Design the visible upper shell of a palm-sized toy quadcopter, 100,000 a year: it closes on a lower shell at 13 mm above the floor, 25 mm across the waist, presses on a board whose top is at that height, and stays below rotor blades that sweep at 23.3 mm. Four 6 mm motor cans on a 38 mm square pass through it, and round each a guard sits at 16.5 mm with two pegs, 1.1 mm across corners and 3.2 mm long, 4.2 mm from the motor's axis and 77° to each side of the arm; outside each motor a spring loop with a 60° window, 4.5 mm from that axis, catches at 14.25 mm. Four 1.4 mm screws on a 26 mm square come up to 16.1 mm, a 4 mm charging jack looks out at one end with its axis at 15.2 mm, and a switch lever 1.4 mm wide and 1.2 mm high slides 2.2 mm at the other end, centred at 14 mm.

This is the part the buyer sees, so it is moulded in ABS, which takes a gloss from a polished tool. The dome has a nominal 1 mm wall and peaks at 21.3 mm, about 2 mm below the blades.

Each motor ring has a 6.1 mm bore, widened to 6.8 mm at the bottom so that four cans find their way in together. Two bumps of 2.6 mm on the ring have 1.0 mm holes, which the pegs' 1.1 mm corners crush into. About 0.8 mm of wall remains outside each hole, so that the ABS fills it. The holes run right through and can be formed by plain core pins.

Screw bosses of 2.9 mm press on the board. Their 1.1 mm pilots end at 16.7 mm, 0.6 mm beyond the screw tips. Lugs at 4.85 mm radius have a sloped lower edge, which spreads the loops. Two notches open at the seam, at least 0.2 mm clear round the jack and 0.4 mm beside the lever at each end of its travel.

The model, in FreeCAD:

```python
"""Canopy."""

import math

import FreeCAD as App
import Part
from FreeCAD import Vector

MOTOR_PITCH = 38
POD_AT = MOTOR_PITCH / math.sqrt(2)
SCREW_PITCH = 26
SCREW_AT = SCREW_PITCH / math.sqrt(2)
ARMS = (-45, 45, 135, 225)
SEAM_Z = 13
WALL, CANOPY_WALL, ROOT_BLEND = 0.9, 1, 0.3
DRAFT = 2
WAIST = 12.5
NECK_AT, NECK, NECK_BLEND = 23, 3.4, 1
ARM_END = 17
CROWN, CANOPY_RIDGE = 8.3, 3.2
CROWN_BLEND, FULLNESS, RIM_LEAN = 10, 0.4, 0.005
RING_R, RING_TOP, RING_EDGE = 4.35, 16.5, 0.4
RING_BORE = 6.1
BUMP_AT, BUMP_ANGLE, BUMP_BLEND, BUMP_HOLE = 4.2, 77, 0.2, 1
BUMP_R = 1.3
BUMP_LEAD = 0.15
LUG_R, LUG_TOP, LUG_SPAN, LUG_LEAD = 4.85, 14, 48, (0.25, 0.45)
BOSS_D, PILOT_D, PILOT_TOP = 2.9, 1.1, 16.7
JACK_NOTCH, SWITCH_NOTCH = (4.4, 4.4, 1.2), (4.4, 1.9, 0.4)
SCREW_D = 1.4
LEAN = math.tan(math.radians(DRAFT))
Z_AXIS = Vector(0, 0, 1)


def polar(radius, angle):
    """The placement at a radius along +x, turned about z by an angle in degrees."""
    return App.Placement(Vector(), App.Rotation(Z_AXIS, angle)) * App.Placement(Vector(radius, 0, 0), App.Rotation())


def pods():
    return [polar(POD_AT, arm) for arm in ARMS]


def screws():
    return [polar(SCREW_AT, arm) for arm in ARMS]


def bumps():
    """The two places on a motor ring where the guard is pegged, under its side spokes."""
    return [polar(BUMP_AT, side * BUMP_ANGLE) for side in (1, -1)]


def placed(shape, places):
    return [shape.transformed(place.toMatrix()) for place in places]


def turned(points, span=360):
    """A profile of (radius, height) turned about z, over a span centred on +x."""
    corners = [Vector(radius, 0, height) for radius, height in points]
    profile = Part.Face(Part.makePolygon(corners + corners[:1]))
    if span < 360:
        profile = profile.rotated(Vector(), Z_AXIS, -span / 2)
    return profile.revolve(Vector(), Z_AXIS, span)


def side_line(inset):
    """The body's hollow side toward +y, as y over x, drawn in by inset; and how fast it spreads."""
    waist, neck = WAIST - inset, NECK - inset
    spread = ((NECK_AT + neck) ** 2 - 2 * waist**2) / (NECK_AT - neck) ** 2
    return (lambda x: math.sqrt(waist**2 + spread * x * x)), spread


def spline(points, first_way, last_way):
    """The cubic spline through points at parameters 0, 1, 2..., with the given derivatives at its ends."""
    last = len(points) - 1
    ways = [first_way] + [Vector() for _ in range(last - 1)] + [last_way]
    for _ in range(40):
        for k in range(1, last):
            ways[k] = ((points[k + 1] - points[k - 1]) * 3 - ways[k - 1] - ways[k + 1]) * 0.25
    poles = [points[0], points[0] + ways[0] * (1 / 3)]
    for k in range(1, last):
        poles.append(points[k] * 2 - points[k + 1] + (ways[k] * 2 + ways[k + 1]) * (1 / 3))
    poles += [points[last] - ways[last] * (1 / 3), points[last]]
    curve = Part.BSplineCurve()
    curve.buildFromPolesMultsKnots(poles, [4] + [1] * (last - 1) + [4], [float(k) for k in range(last + 1)], False, 3)
    return curve.toShape()


def middle(edge):
    return edge.valueAt((edge.FirstParameter + edge.LastParameter) / 2)


def dome(crown, ridge, inset=0):
    """The X-shaped dome on z = 0: crown high in the middle and ridge high at the necks. One eighth is lofted, then mirrored round."""
    edge, spread = side_line(inset)
    waist, crown, ridge = edge(0), crown - inset, ridge - inset

    def height(x, y):
        r = math.hypot(x, y)
        fill = (waist**2 - y * y + spread * x * x) * (waist**2 - x * x + spread * y * y) / (waist**2 - (1 - spread) * r * r / 2) ** 2
        top = crown - (crown - ridge) * (math.hypot(r, CROWN_BLEND) - CROWN_BLEND) / (math.hypot(NECK_AT, CROWN_BLEND) - CROWN_BLEND)
        return top * ((max(fill, 0) + RIM_LEAN) ** FULLNESS - RIM_LEAN**FULLNESS) / ((1 + RIM_LEAN) ** FULLNESS - RIM_LEAN**FULLNESS)

    def rib(x, steps=12):
        fine = []
        for k in range(401):
            y = x + (edge(x) - x) * math.sin(k * math.pi / 800)
            fine.append(Vector(x, y, height(x, y)))
        run = [0]
        for a, b in zip(fine, fine[1:]):
            run.append(run[-1] + (b - a).Length)
        points = [fine[0]]
        for k in range(1, steps):
            s = run[-1] * k / steps
            i = sum(r <= s for r in run) - 1
            points.append(fine[i] + (fine[i + 1] - fine[i]) * ((s - run[i]) / (run[i + 1] - run[i])))
        points.append(Vector(x, edge(x), 0))
        pace = run[-1] / steps
        return spline(points, (fine[1] - fine[0]).normalize() * pace, (fine[-1] - fine[-2]).normalize() * pace)

    ribs = [Part.Wire([rib(ARM_END * k / 12)]) for k in range(13)]
    skin = Part.makeLoft(ribs, False, False, False, 8).Faces[0]
    tip = max(skin.Edges, key=lambda e: e.CenterOfMass.x)
    foot, top = sorted((v.Point for v in tip.Vertexes), key=lambda p: p.z)
    corner = Vector(ARM_END, ARM_END, 0)
    end = Part.Face(Part.Wire([tip, Part.makeLine(foot, corner), Part.makeLine(corner, top)]))
    faces = []
    for face in (skin, end):
        for f in (face, face.mirror(Vector(), Vector(1, 0, 0))):
            faces += [f.rotated(Vector(), Z_AXIS, turn) for turn in (0, 90, 180, 270)]
    rim = [e for f in faces for e in f.Edges if abs(middle(e).z) < 1e-4]
    faces.append(Part.Face(Part.Wire(Part.sortEdges(rim)[0])))
    shell = Part.makeCompound(faces)
    shell.sewShape()
    return Part.makeSolid(shell.Shells[0])


def junction(shape, parts):
    """The edges in which the parts of a shape meet each other, away from the seam."""
    old = Part.makeCompound([e for part in parts for e in part.Edges])
    edges = [e for e in shape.Edges if abs(middle(e).z - SEAM_Z) > 0.01]
    return [e for e in edges if old.distToShape(Part.Vertex(middle(e)))[0] > 1e-3]


def ring_plan(z, inset=0):
    """The outline of a motor ring with its two bumps, drawn in by inset."""
    ring_r, bump_r, blend_r = RING_R - inset, BUMP_R - inset, BUMP_BLEND + inset
    reach = RING_R + BUMP_BLEND
    half = math.degrees(math.acos((BUMP_AT**2 + reach**2 - (BUMP_R + BUMP_BLEND) ** 2) / (2 * BUMP_AT * reach)))
    points = []
    for angle, far in ((-BUMP_ANGLE, ring_r), (BUMP_ANGLE, -ring_r)):
        bump = polar(BUMP_AT, angle).Base
        sides = []
        for turn in (angle - half, angle + half):
            blend = polar(reach, turn).Base
            to_ring = (Vector() - blend).normalize()
            to_bump = (bump - blend).normalize()
            sides.append([blend + way * blend_r for way in (to_ring, (to_ring + to_bump).normalize(), to_bump)])
        points += [*sides[0], polar(BUMP_AT + bump_r, angle).Base, *reversed(sides[1]), Vector(far, 0, 0)]
    points = [p + Vector(0, 0, z) for p in points]
    points.append(points[0])
    return Part.Wire([Part.Arc(*points[i:i + 3]).toShape() for i in range(0, len(points) - 1, 2)])


def canopy_skin():
    """The canopy's outside: the dome, and at each arm a motor ring with two hollow bumps and a latch lug."""
    inset = (RING_TOP - SEAM_Z) * math.tan(math.radians(DRAFT / 2))
    ring = Part.makeLoft([ring_plan(SEAM_Z), ring_plan(RING_TOP, inset)], True, True)
    ring = ring.makeFillet(RING_EDGE, [e for e in ring.Edges if e.BoundBox.ZMin > RING_TOP - 0.01])

    body = dome(CROWN, CANOPY_RIDGE).translated(Vector(0, 0, SEAM_Z))
    rings = placed(ring, pods())
    skin = body.fuse(rings).removeSplitter()
    skin = skin.makeFillet(NECK_BLEND, junction(skin, [body, *rings]))

    lead = turned([(0, RING_TOP - BUMP_LEAD), (BUMP_HOLE / 2, RING_TOP - BUMP_LEAD), (BUMP_HOLE / 2 + BUMP_LEAD, RING_TOP), (0, RING_TOP)])
    skin = skin.cut(placed(lead, [pod * bump for pod in pods() for bump in bumps()]))
    lug = turned([(RING_R - WALL, SEAM_Z), (LUG_R - LUG_LEAD[0], SEAM_Z), (LUG_R, SEAM_Z + LUG_LEAD[1]), (LUG_R - LEAN, LUG_TOP), (RING_R - WALL, LUG_TOP)], LUG_SPAN)
    return skin.fuse(placed(lug, pods())).removeSplitter()


def canopy_room():
    """All that is hollowed out of the canopy from below, as a list of solids."""
    body = dome(CROWN, CANOPY_RIDGE, CANOPY_WALL).translated(Vector(0, 0, SEAM_Z))
    walls = placed(turned([(0, SEAM_Z), (RING_R - 0.2, SEAM_Z), (RING_R - 0.2 + 5 * LEAN, SEAM_Z + 5), (0, SEAM_Z + 5)]), pods())
    room = body.cut(walls)
    room = room.makeFillet(ROOT_BLEND, junction(room, [body, *walls]))

    bore = turned([(0, SEAM_Z), (RING_BORE / 2 + 0.35, SEAM_Z), (RING_BORE / 2 + 0.05, SEAM_Z + 0.5), (RING_BORE / 2, RING_TOP + 1), (0, RING_TOP + 1)])
    hollows = placed(bore, pods())
    # each bump is open right through, and takes a peg of the guard
    peg = turned([(0, SEAM_Z), (BUMP_HOLE / 2, SEAM_Z), (BUMP_HOLE / 2, RING_TOP - BUMP_LEAD), (0, RING_TOP - BUMP_LEAD)])
    hollows += placed(peg, [pod * bump for pod in pods() for bump in bumps()])

    # screw bosses
    bosses = placed(turned([(0, SEAM_Z), (BOSS_D / 2, SEAM_Z), (BOSS_D / 2 + 3 * LEAN, SEAM_Z + 6), (0, SEAM_Z + 6)]), screws())
    before = room
    room = before.cut(bosses)
    room = room.makeFillet(ROOT_BLEND, junction(room, [before, *bosses]))
    pilot = turned([(0, SEAM_Z), (SCREW_D / 2, SEAM_Z), (PILOT_D / 2, SEAM_Z + 0.3), (PILOT_D / 2, PILOT_TOP), (0, PILOT_TOP)])
    hollows += placed(pilot, screws())

    # notches for the jack and the switch lever
    for way, (wide, high, corner) in ((1, JACK_NOTCH), (-1, SWITCH_NOTCH)):
        x, top = way * (WAIST - 4), SEAM_Z + high
        foot = wide / 2 + LEAN * high
        outline = [Vector(x, -foot, SEAM_Z), Vector(x, foot, SEAM_Z), Vector(x, wide / 2, top), Vector(x, -wide / 2, top)]
        notch = Part.Face(Part.makePolygon(outline + outline[:1])).extrude(Vector(way * 6, 0, 0))
        upper = [e for e in notch.Edges if abs(e.Length - 6) < 1e-6 and e.CenterOfMass.z > top - 0.01]
        hollows.append(notch.makeFillet(corner, upper))
    return [room, *hollows]


canopy = canopy_skin().cut(canopy_room())

result = canopy
Part.show(result)
```
